- Inner skin of a quadcopter's side. An outer plate lies 4 mm away, and the arms' hinge brackets, outside that, are screwed on through both. Two per craft, 10,000 a year. We can't cut carbon laminate.
- Positions are (aft, up) in the plate's plane, in mm.
- Bracket screws, 2.2 mm: (-56.5, 49.8), (-39.2, 49.8), (-56.5, 57.8), (39.6, 49.8), (54.5, 49.8), (54.5, 57.8).
- Cable sleeves, 9.4 x 11 mm: at (-48.7, 57.4) and (45, 57.4).
- Speed controllers, 24 x 12 mm, need open air: at (-17.5, 56.5) and (17, 56.5).
- Canopy tabs, 5.8 long and 2 high: home at (-24.7, 74.1) and (45.6, 74.1), entering the plate up to 16.5 mm ahead of there as they slide aft.
- Behind each tab a brace, 3.5 x 1.52 mm, passes through and hooks on the far face; it pulls with 75 N.
- Rear panel tab, 3.2 x 1.8 mm: (68, 72.5).
- Lamp: 5 mm of clear view at (63.6, 75).

Every interface is a hole or an edge, so this is a flat plate routed from sheet, with no mould to pay for. Nothing on it has a hand, and one plate fits either side. Of the laminates left to us I take phenolic, 2 mm thick.

A notch 71.6 mm wide, open at the bottom, clears both speed controllers. The sleeves get windows of 9.6 x 11.2 mm and the screws 2.4 mm holes.

Tab and brace share one slot. It is 2.6 mm high and runs 18 mm ahead of the tab's home, then narrows to 1.8 mm for the brace. It ends 0.8 mm behind the brace's bar, and the hook bears on the laminate beyond: 75 N on about 1 x 1.5 mm is 50 MPa, which phenolic stands. The slot's corners have a radius of 0.85 mm, so a slim cutter can follow them. The rear panel's tab has 0.25 mm of play all round.

The model, in CadQuery:

```python
"""Inner plate."""

import math
import cadquery as cq

CLEAR = 2.4
LEAD_IN = 0.5
SIDE_X, TAPER, LEAN = 35.7, 5.3, 6.0
PLATE, GAP = 2, 4
STACK = 2 * PLATE + GAP
INNER_EDGE = [(-83.3, 63), (-67, 73.2), (-48, 80.2), (-24, 84.4), (0, 85.9), (34, 85.8), (68, 83.6)]
NOTCH_HALF, NOTCH_TOP = 35.8, 63.8  # the inner plate leaves the speed controllers open to the air
INNER_REST = [(84, 46.2), (NOTCH_HALF, 46.2), (NOTCH_HALF, 59.5), (NOTCH_HALF - 6, NOTCH_TOP), (6 - NOTCH_HALF, NOTCH_TOP), (-NOTCH_HALF, 59.5), (-NOTCH_HALF, 46.2),
              (-41, 26), (-64, 32.5), (-81.5, 43)]
CANOPY_TABS, CANOPY_TAB, CANOPY_TAB_Z, CANOPY_TAB_H = (-26, 44), 6, 72, 2
CANOPY_RUN, TAB_SLOT = 18, 2.6  # the slots in which the canopy slides home from the front
BRACE_NECK = 3.5
BRACE_SLOT = 1.8
BRACE_AFT = CANOPY_TAB / 2 + BRACE_NECK + 0.05
LIGHT_WINDOW = (63.6, 75)
LIGHT_WINDOW_D = 5
BRACKET_SCREWS = {"front": [(-56.5, 49.8), (-39.2, 49.8), (-56.5, 57.8)], "rear": [(39.6, 49.8), (54.5, 49.8), (54.5, 57.8)]}
WIRE_WINDOW = {"front": (-48.7, 57.4), "rear": (45, 57.4)}
WINDOW_SIZE = (9.6, 11.2, 3)
PANEL_TAB_AT, PANEL_TAB, PANEL_TAB_PLAY = (66.3, 71.3), (3.2, 1.8, 1.6), 0.25  # length, thickness, and reach into the inner plate


def rise(run, degrees):
    return run * math.tan(math.radians(degrees))


def side(hand):
    """The plane of the left (1) or right (-1) side. x runs aft, y up, and z toward the craft's left."""
    taper, lean = math.tan(math.radians(TAPER)), math.tan(math.radians(LEAN))
    return cq.Plane(origin=(hand * SIDE_X, 0, 0), xDir=(-hand * taper, 1, 0), normal=(1, hand * taper, hand * lean))


def side_x(y, z, depth):
    """How far from the middle a side's layer lies."""
    return SIDE_X - rise(y, TAPER) - rise(z, LEAN) - depth / side(1).zDir.x


def plate_shape(edge, rest):
    outline = cq.Workplane("XY").moveTo(*edge[0])
    for b, c in zip(edge[1::2], edge[2::2]):
        outline = outline.threePointArc(b, c)
    sharp = rest + [edge[0], edge[-1]]
    return (
        outline.polyline(rest, includeCurrent=True)
        .close()
        .extrude(PLATE)
        .edges("|Z")
        .filter(lambda e: any(math.dist((e.Center().x, e.Center().y), p) < 0.01 for p in sharp))
        .fillet(1.7)
    )


def bracket_holes():
    return BRACKET_SCREWS["front"] + BRACKET_SCREWS["rear"]


def tab_slot(y):
    """The canopy's tab slides along it; the cross brace lies in its narrow end."""
    z = CANOPY_TAB_Z + CANOPY_TAB_H / 2
    u, v, _ = side(1).toLocalCoords(cq.Vector(side_x(y, z, STACK - PLATE / 2), y, z)).toTuple()
    steps = [(-CANOPY_RUN, TAB_SLOT), (CANOPY_TAB / 2, TAB_SLOT), (CANOPY_TAB / 2 + 2, BRACE_SLOT), (BRACE_AFT + 0.8, BRACE_SLOT)]
    points = [(u + aft, v + way * height / 2) for way in (1, -1) for aft, height in steps[::way]]
    return cq.Workplane("XY").polyline(points).close().extrude(PLATE).edges("|Z").fillet(0.85)


def panel_slot():
    """Takes a tab of the rear panel."""
    (y, z), (length, thick, _) = PANEL_TAB_AT, PANEL_TAB
    u, v, _ = side(1).toLocalCoords(cq.Vector(side_x(y, z, STACK - LEAD_IN), y, z)).toTuple()
    return (
        cq.Workplane("XY")
        .pushPoints([(u, v)])
        .slot2D(length + 2 * PANEL_TAB_PLAY, thick + 2 * PANEL_TAB_PLAY)
        .extrude(PLATE)
    )


width, height, radius = WINDOW_SIZE
wire_windows = (
    cq.Workplane("XY")
    .pushPoints(list(WIRE_WINDOW.values()))
    .rect(width, height)
    .extrude(PLATE)
    .edges("|Z")
    .fillet(radius)
)

part = (
    plate_shape(INNER_EDGE, INNER_REST)
    .faces(">Z")
    .workplane(origin=(0, 0, PLATE))
    .pushPoints(bracket_holes())
    .hole(CLEAR)
    .pushPoints([LIGHT_WINDOW])
    .hole(LIGHT_WINDOW_D)
    .cut(wire_windows)
)
for y in CANOPY_TABS:
    part = part.cut(tab_slot(y))

result = part.cut(panel_slot())
```
